A liquid basin hangs over a 48 V circuit board in a fogging robot. Seals can weep, so the board needs a roof that leads drips away.

Datum: foot of the heat sink's front face, on the board's centre line; x across, y forward, z up from the floor plate, mm.

- Heat sink: M3 threads at x ±60, z 52.5.
- Board: 190 wide, from y 0.5 to 90.5; its parts reach z 29.
- Leads leave the board forward, up to z 30.
- Holes in the floor at y 103, x 0 and ±70, take the drips.
- A thermostat on the heat sink begins at z 62.
- Basin fittings begin at z 62.
- Hoses stand at x ±102.
- Disinfectant fog all round; the robot fogs on level floors.
- It must come off from the front, to reach the board's plugs.

Quantity: 1,000 a year.

Disinfectant will lie on this roof, so it is 0.8 mm stainless 304, laser cut and bent twice, with no coating to fail.

A 15 mm flange lies on the heat sink, held by two M3 screws driven from the front. It ends at z = 60, under the thermostat. The roof starts at z = 45 and falls 4° over 103 mm, so drips run forward past the board's edge at 90.5 mm. There a 6 mm lip turns down and lets them fall over the floor's holes. The lip ends just under z = 32, which leaves about 2 mm above the leads. It also stiffens the long free edge.

The roof is 198 mm wide: 4 mm past the board on each side and 3 mm short of the hoses.

On a ramp steeper than 4°, nose up, drips would run back to the flange. The robot fogs on level floors, so I accept that.

The part in build123d (millimetres):

```python
"""Drip shield. Its flange lies on the heat sink at z = 0, with y up and z forward; y = 0 is at the screws, 52.5 above the floor plate. The roof falls toward the lip."""

import math
from build123d import *

shield_t, shield_w, shield_reach, shield_fall = 0.8, 198, 103, 4  # the roof between the basin and the oscillator board; fall in degrees
shield_z, shield_flange, shield_lip, shield_pitch = 52.5, 15, 6, 120
oscillator_x = 8
CLEAR = {3: 3.4, 4: 4.5, 5: 5.5, 6: 6.6}
ON = (Align.CENTER, Align.CENTER, Align.MIN)


def tan(degrees):
    return math.tan(math.radians(degrees))


shield_screws = [(oscillator_x + s * shield_pitch / 2, shield_z) for s in (-1, 1)]


def parallel(points, by):
    """The polyline that runs by to the left of points."""
    ways = [(Vector(b) - Vector(a)).normalized() for a, b in zip(points, points[1:])]
    normals = [Vector(-w.Y, w.X) for w in ways]
    out = []
    for k, p in enumerate(points):
        a, b = normals[max(k - 1, 0)], normals[min(k, len(normals) - 1)]
        q = Vector(p) + (a + b) * (by / (1 + a.dot(b)))
        out.append((q.X, q.Y))
    return out


def outline(plane, points):
    """A sketch through points (u, v), or (u, v, r) where the corner is rounded."""
    with BuildSketch(plane) as sketch:
        with BuildLine():
            Polyline(*[p[:2] for p in points], close=True)
        make_face()
        for u, v, r in (p for p in points if len(p) > 2):
            fillet(sketch.vertices().sort_by_distance((u, v, 0))[0], r)
    return sketch.sketch


def bent(plane, middle, t):
    """The section of sheet t thick that follows the polyline middle, with an inside radius of t."""
    def side(by):
        points = parallel(middle, by)
        turns = [(Vector(b) - Vector(a)).cross(Vector(c) - Vector(b)).Z for a, b, c in zip(middle, middle[1:], middle[2:])]
        return [points[0], *((*p, t if turn * by > 0 else 2 * t) for p, turn in zip(points[1:], turns)), points[-1]]
    return outline(plane, side(t / 2) + side(-t / 2)[::-1])


def peg(places, d, z0, z1, draft=0, mode=Mode.ADD):
    """Round bosses or holes, d across at z0, that narrow by draft toward z1."""
    d1 = d - 2 * abs(z1 - z0) * tan(draft)
    with Locations(*[(x, y, min(z0, z1)) for x, y in places]):
        if draft:
            Cone(*((d / 2, d1 / 2) if z1 > z0 else (d1 / 2, d / 2)), abs(z1 - z0), align=ON, mode=mode)
        else:
            Cylinder(d / 2, abs(z1 - z0), align=ON, mode=mode)


def bore(places, d, z0, z1, draft=0):
    peg(places, d, z0, z1, draft, Mode.SUBTRACT)


t, root = shield_t, -shield_flange / 2
eave = root - shield_reach * tan(shield_fall)
with BuildPart() as shield:
    extrude(bent(Plane.YZ, [(-root, t / 2), (root, t / 2), (eave, shield_reach), (eave - shield_lip, shield_reach)], t), amount=shield_w / 2, both=True)
    bore([(x - oscillator_x, 0) for x, z in shield_screws], CLEAR[3], 0, t)

result = shield.part
```
